A hexacopter's rotor arms fold down 75° for transport. Please design the fitting at the arm's root that stays in the frame; 1,200 a year, used outdoors.

Datum: arm axis at y = z = 0, stop face at x = 0, x outward, z up.

- Frame plates lie at z = −28 and +15, with 3.4 mm holes at x = −56 and −33, y = ±12. The lower plate ends at x = −9; the folded arm must not touch it.
- The arm's sleeve, 17 mm wide plus two 0.5 mm washers, turns on a 6 mm shoulder screw at x = −7.5, z = −8. Its 30 mm shoulder, 3 mm long, meets the stop; from x = 4.5 outward it is 27 mm round.
- An index plunger, M10 × 1 and 5.5 mm long, enters from +y at x = −11.1, z = 7.6.
- A 7 mm harness enters along the axis, in a grommet for a 10 mm hole.
- The rotor lifts 57 N at x = 410.

Thrust turns the arm up with 57 × 417.5 = 23.8 N m. The stop takes it up to 20 mm above the pin, so pin and stop see about 1.2 kN, and each cheek 600 / (6 × 5.95) = 17 MPa. 6061-T6, milled from a block and anodised, is ample.

The block is 30 mm wide. An 18.1 mm slot takes sleeve and washers and leaves cheeks of 5.95 mm, which centre on the plates' holes and hold the plunger's whole thread. M3 threads go in from above and below. The slot is open at the top and front, so the hinge's nut can draw the cheeks on to the washers.

Below the stop, an 8 mm round corner and a 9 mm high throat let the sleeve's shoulder swing in. A 4 mm toe at the bottom ends at x = −8 in a slope that matches the folded sleeve, 1 mm beyond the plate, so the arm rests there. Windows of 13 × 26 mm lighten the cheeks between the screws.

The part in FreeCAD (millimetres):

```python
"""Clevis."""

import math

import FreeCAD as App
import Part
from FreeCAD import Vector

PITCH = {2: 0.4, 2.5: 0.45, 3: 0.5, 4: 0.7, 5: 0.8, 6: 1.0}  # ISO 261 coarse
LEAD_IN = 0.4
DEEP_R = 7.5  # inside corners of walls as high as the bay
X, Y, Z = Vector(1, 0, 0), Vector(0, 1, 0), Vector(0, 0, 1)
SIDES = (1, -1)


def polar(r, angle):
    return (r * math.cos(math.radians(angle)), r * math.sin(math.radians(angle)))


LOWER_Z, PLATE_T, BAY_H = 429, 3, 43
BAY_Z = LOWER_Z + PLATE_T
UPPER_Z = BAY_Z + BAY_H
ARM_Z = 460
FOLD = 75
HINGE = (-7.5, -8)
HINGE_D = 6
LATCH_R = 16
LATCH_ANGLE = 103
LATCH_THREAD = 10
CLEVIS_L, CLEVIS_W, NOSE_L, NOSE_H, THROAT_L = 62, 30, 22, 30, 27
NOSE_TOP, NOSE_CORNER_R = UPPER_Z - ARM_Z, 8
TOE_T = 4
TOE_TIP_W = 12
TOE_TAPER_X = -16
CLEVIS_SLOT, CLEVIS_WALL = 18.1, 5
CLEVIS_SCREWS = [(x, s * 12) for x in (-56, -33) for s in SIDES]
CLEVIS_WINDOW = (-44.5, -6, 13, 26)  # x, z, length, height
SLEEVE_D = 27
HARNESS_PORT = 10


def holes(points, out, d, depth):
    """Cylinders sunk from each point, with out pointing out of the face."""
    return [Part.makeCylinder(d / 2, depth, p, out * -1) for p in points]


def tapped(points, out, m, depth):
    """A blind thread, with the core hole three pitches deeper."""
    core = holes(points, out, round(m - PITCH[m], 2), depth + 3 * PITCH[m])
    return holes(points, out, m, depth) + core


def countersunk(points, out, d, size):
    """A 90 degree chamfer of that width on the mouth of a hole."""
    return [Part.makeCone(d / 2 + size, d / 2, size, p, out * -1) for p in points]


def outline(points, origin, u_dir=X, v_dir=Y):
    """A polygon on a plane; a point (u, v, r) has a round corner."""
    corners = [origin + u_dir * p[0] + v_dir * p[1] for p in points]
    runs = []  # start, middle and end of each corner
    for i, p in enumerate(points):
        corner = corners[i]
        if len(p) == 2:
            runs.append((corner, None, corner))
            continue
        r = p[2]
        before = (corners[i - 1] - corner).normalize()
        after = (corners[(i + 1) % len(corners)] - corner).normalize()
        half_angle = before.getAngle(after) / 2
        setback = r / math.tan(half_angle)
        inward = (before + after).normalize()
        middle = corner + inward * (r / math.sin(half_angle) - r)
        runs.append((corner + before * setback, middle, corner + after * setback))
    edges = []
    for i, (start, middle, end) in enumerate(runs):
        edges.append(Part.LineSegment(runs[i - 1][2], start).toShape())
        if middle is not None:
            edges.append(Part.Arc(start, middle, end).toShape())
    return Part.Face(Part.Wire(edges))


def rounded(points, r):
    return [(u, v, r) for u, v in points]


def flat(points, z=0.0):
    return [Vector(p[0], p[1], z) for p in points]


CLEVIS_BOTTOM, CHIN_Z = BAY_Z - ARM_Z, NOSE_TOP - NOSE_H
TOE_Z = CLEVIS_BOTTOM + TOE_T


def about_hinge(r, angle):
    x, z = polar(r, angle)
    return (HINGE[0] + x, HINGE[1] + z)


LATCH = about_hinge(LATCH_R, LATCH_ANGLE)


def toe_face(z):
    """x and z of the folded sleeve's underside at a height."""
    fold = math.radians(FOLD)
    return (HINGE[0] + ((HINGE[1] - z) * math.cos(fold) - SLEEVE_D / 2 - HINGE[1]) / math.sin(fold), z)


top, bottom, half, tip = NOSE_TOP, CLEVIS_BOTTOM, CLEVIS_W / 2, toe_face(CLEVIS_BOTTOM)[0]
block = Part.makeBox(CLEVIS_L - NOSE_L, CLEVIS_W, top - bottom, Vector(-CLEVIS_L, -half, bottom))
nose = outline([(-half, top, 2), (half, top, 2), (half, CHIN_Z), (-half, CHIN_Z)], Vector(-NOSE_L, 0, 0), Y, Z)
nose = nose.extrude(X * NOSE_L)
toe = [(-NOSE_L, half), (TOE_TAPER_X, half), (tip, TOE_TIP_W / 2)]
toe = outline([*toe, *[(x, -y) for x, y in reversed(toe)]], Z * bottom).extrude(Z * TOE_T)
part = block.fuse([nose, toe]).removeSplitter()

# the sleeve's shoulder swings round the nose's corner, into the throat above the toe
r = (CHIN_Z - TOE_Z) / 2 - 0.1
throat = [(-THROAT_L, CHIN_Z, r), (0, CHIN_Z, NOSE_CORNER_R), (0, 0), (5, 0), (5, bottom), toe_face(bottom), toe_face(TOE_Z), (-THROAT_L, TOE_Z, r)]
part = part.cut(outline(throat, Y * -half, X, Z).extrude(Y * CLEVIS_W))

back, w = CLEVIS_WALL - CLEVIS_L, CLEVIS_SLOT / 2
bay = outline([(back, -w, DEEP_R), (5, -w), (5, w), (back, w, DEEP_R)], Z * TOE_Z)
part = part.cut(bay.extrude(Z * BAY_H))
floor = outline(rounded([(back, -w), (-THROAT_L, -w), (-THROAT_L, w), (back, w)], DEEP_R), Z * bottom)
part = part.cut(floor.extrude(Z * TOE_T)).removeSplitter()

x, z, length, height = CLEVIS_WINDOW
window = [(x + i * length / 2, z + j * height / 2) for i, j in ((-1, -1), (1, -1), (1, 1), (-1, 1))]
part = part.cut(outline(rounded(window, 5.5), Y * -half, X, Z).extrude(Y * CLEVIS_W))

pin = [Vector(HINGE[0], half, HINGE[1])]
tools = [
    *holes([Vector(-CLEVIS_L, 0, 0)], X * -1, HARNESS_PORT, CLEVIS_WALL + 3),
    *holes(pin, Y, HINGE_D, CLEVIS_W),
    *countersunk(pin, Y, HINGE_D, LEAD_IN),
    *holes([Vector(LATCH[0], half, LATCH[1])], Y, LATCH_THREAD, half),
    *tapped(flat(CLEVIS_SCREWS, top), Z, 3, 8),
    *tapped(flat(CLEVIS_SCREWS, bottom), Z * -1, 3, 8),
]
for tool in tools:
    part = part.cut(tool)

result = part
Part.show(result)
```
